Design the hull's side wall for a tracked robot; 40 a year, both hands. Datum: x aft from the nose, z from the ground, mm.

The folded steel front and floor sheet (2.3 thick, inside bend 4) meets it along (0, 466), (0, 322), (190, 125), (1310, 125). A 6.35 frame lies on it up to x 655, top at z 472. Behind, a 1.9 skin runs at 472 to x 1196, then drops to a shelf at 400; a stop button there (x 1260, 60 across, top z 437) needs shelter.

It holds steel spigots of 25 at z 189 (x 335, 456, 730, 1004), z 277 (x 323, 468, 742, 1016), z 380 (x 546, 792) and z 158 (x 374, 963), and of 12 at z 241 (x 272, 519, 793, 1067). The track drive has a 95 pilot at (134, 300), six M8 on a 120 circle, and M6 60 above and below.

A controller needing cooling sits on M4 screws at (428 ± 88, 364 ± 50). Track pull: 2.2 kN. Mud and rain.

Everything on one side of the vehicle hangs on this wall, so I make it a single plate and let one laser program place every bore. It is S355, 4.76 mm thick, and welds to its steel neighbours. That thickness also gives the controller's M4 screws more than six turns of thread, so they need no nuts on the hull's outside, and the plate serves as the controller's heat sink.

The spigot holes are 25.3 and 12.3 mm: 0.3 of play lets the pieces drop in square before welding. The drive's pilot hole is 95.3, with six holes of 9 and two of 6.6 round it.

The top edge is 6.35 lower ahead of x 655, so that the frame lies on it and finishes level with the skin behind. The nose corners follow the folded sheet's outside radius, 6.3, so the weld gap stays even. Behind x 1196 the edge slopes to z 432 at the rear end. Beside the stop button it is still at 439 or more, which shelters the button's 437. The outline's edges are broken by 0.4 for the hands that meet them; the model doesn't draw this.

The model, in CadQuery:

```python
"""Side plate, drawn flat: x runs aft from the nose, y is the height from the ground (the brief's z), and z is the thickness."""

from math import cos, radians, sin
import cadquery as cq

T19 = 1.9
T23 = 2.28
T48 = 4.76
T64 = 6.35
BEND_R = 4
CLEAR = {3: 3.4, 4: 4.5, 5: 5.5, 6: 6.6, 8: 9, 10: 11, 12: 13.5}
SIDES = (-1, 1)
HULL_L = 1310
FLOOR_Z, HULL_TOP, NOSE_Z = 125, 472, 322
GLACIS_X = 190
BULKHEAD_X, PRONG_KNEE_X, PRONG_END_Z = 655, 1196, 432
FRAME_T = T64
FRAME_Z = HULL_TOP - FRAME_T
TUB_T, PRONG_T = T23, T19
TUB_PATH = [(0, FRAME_Z), (0, NOSE_Z), (GLACIS_X, FLOOR_Z), (HULL_L, FLOOR_Z)]
BOSS_SPIGOT = 25
WELD_PLAY = 0.3
CARCASS = 10
LUG_H = 14
SPROCKET = (134, 300)
WHEEL_D = 139.7
WHEEL_Z = LUG_H + CARCASS + WHEEL_D / 2
WHEEL_X = (225, 566, 840, 1114)
ROLLER_X, ROLLER_Z = (546, 792), 380  # the tread passes 15.5 under the deck, more than the height of its lugs
STANDOFFS = [(374, 158), (963, 158)]
ARM_AXLE, ARM_EAR = (110, -95), (100, 0)
TRAIL = (-1, 1, 1, 1)  # the first arm leads, the others trail
PIVOT_Z = WHEEL_Z - ARM_AXLE[1]
DAMPER_L = 125
DAMPER_LEAN = 45
DAMPER_TOP = (ARM_EAR[0] - DAMPER_L * sin(radians(DAMPER_LEAN)), DAMPER_L * cos(radians(DAMPER_LEAN)))
BUMP = (63, 51.8)
PEG_SPIGOT = 12
DRIVE_PILOT = 95
DRIVE_PCD = 120
DRIVE_BOLTS = 6
REDUCER_SCREWS = [(0, s * DRIVE_PCD / 2) for s in SIDES]  # they hold the gearmotor on its pilot while the housing is off
CONTROLLER = (428, 364)  # each traction controller lies on heat paste on its side plate, which is its heat sink
UNITS = {  # body size, pitch of the four or two M4 holes, places inside the hull; this plate takes only the traction controller's holes
    "Traction controller": ((160, 120, 46), (176, 100), []),
    "Brake chopper": ((110, 70, 36), (126, 0), [(210, -280)]),
    "Fan": ((25, 60, 60), (0, 70), [(110, 245)]),
    "Arm converter": ((130, 80, 40), (146, 0), [(215, 245)]),
    "Logic converter": ((56, 52, 22), (72, 0), [(206, 90)]),
    "Radio": ((96, 66, 24), (112, 0), [(230, -168)]),
    "Video encoder": ((76, 52, 24), (92, 0), [(130, 322)]),
    "Contactor": ((52, 52, 56), (68, 0), [(206, -88)]),
    "Precharge resistor": ((40, 16, 16), (56, 0), [(200, -30)]),
    "Dump resistor": ((16, 40, 16), (0, 56), [(74, 250)]),  # in the fan's draught
    "Fuse block": ((36, 96, 22), (0, 108), [(284, -70)]),
    "Return bar": ((24, 80, 14), (0, 96), [(284, 56)]),
}


def polar(r, angle, centre=(0, 0)):
    return centre[0] + r * cos(radians(angle)), centre[1] + r * sin(radians(angle))


def circle_of(pcd, count, start=0):
    return [polar(pcd / 2, start + 360 * k / count) for k in range(count)]


def outline(corners):
    """A polygon through (x, y) or (x, y, corner radius)."""
    points = [c[:2] for c in corners]
    sketch = cq.Sketch().polygon([*points, points[0]])
    for x, y, r in (c for c in corners if len(c) == 3):
        sketch = sketch.reset().vertices(cq.selectors.NearestToPointSelector((x, y, 0))).fillet(r)
    return sketch.reset()


def swing_stations():
    """For each road wheel of one side: the arm's way, its pivot, the damper's top and the bump stop."""
    pivots = [(x - way * ARM_AXLE[0], PIVOT_Z) for x, way in zip(WHEEL_X, TRAIL)]
    return [(way, (x, z), (x + way * DAMPER_TOP[0], z + DAMPER_TOP[1]), (x + way * BUMP[0], z + BUMP[1])) for way, (x, z) in zip(TRAIL, pivots)]


def unit_holes(name):
    along, across = UNITS[name][1]
    return sorted({(i * along / 2, k * across / 2) for i in SIDES for k in SIDES})


STATIONS = swing_stations()
CONTROLLER_SCREWS = [(CONTROLLER[0] + x, CONTROLLER[1] + z) for x, z in unit_holes("Traction controller")]
PIVOTS, DAMPER_TOPS, BUMP_STOPS = ([station[k] for station in STATIONS] for k in (1, 2, 3))
OUTER_BOSSES = [*DAMPER_TOPS, *[(x, ROLLER_Z) for x in ROLLER_X], *STANDOFFS]


def prong_corners(t):
    return [(HULL_L, FLOOR_Z), (HULL_L, PRONG_END_Z, BEND_R + t), (PRONG_KNEE_X, HULL_TOP, BEND_R + t), (BULKHEAD_X, HULL_TOP)]


piece = (
    cq.Workplane("XY")
    .placeSketch(outline([TUB_PATH[0], *[(*p, BEND_R + TUB_T) for p in TUB_PATH[1:3]], *prong_corners(PRONG_T), (BULKHEAD_X, FRAME_Z)]))
    .extrude(T48)
    .faces(">Z")
    .workplane(origin=(0, 0, T48))
    .pushPoints(PIVOTS + OUTER_BOSSES)
    .hole(BOSS_SPIGOT + WELD_PLAY)
    .pushPoints([SPROCKET])
    .hole(DRIVE_PILOT + WELD_PLAY)
    .pushPoints([(SPROCKET[0] + x, SPROCKET[1] + y) for x, y in circle_of(DRIVE_PCD, DRIVE_BOLTS)])
    .hole(CLEAR[8])
    .pushPoints([(SPROCKET[0] + x, SPROCKET[1] + y) for x, y in REDUCER_SCREWS])
    .hole(CLEAR[6])
    .pushPoints(BUMP_STOPS)
    .hole(PEG_SPIGOT + WELD_PLAY)
    .pushPoints(CONTROLLER_SCREWS)
    .hole(4)
)

result = piece
```
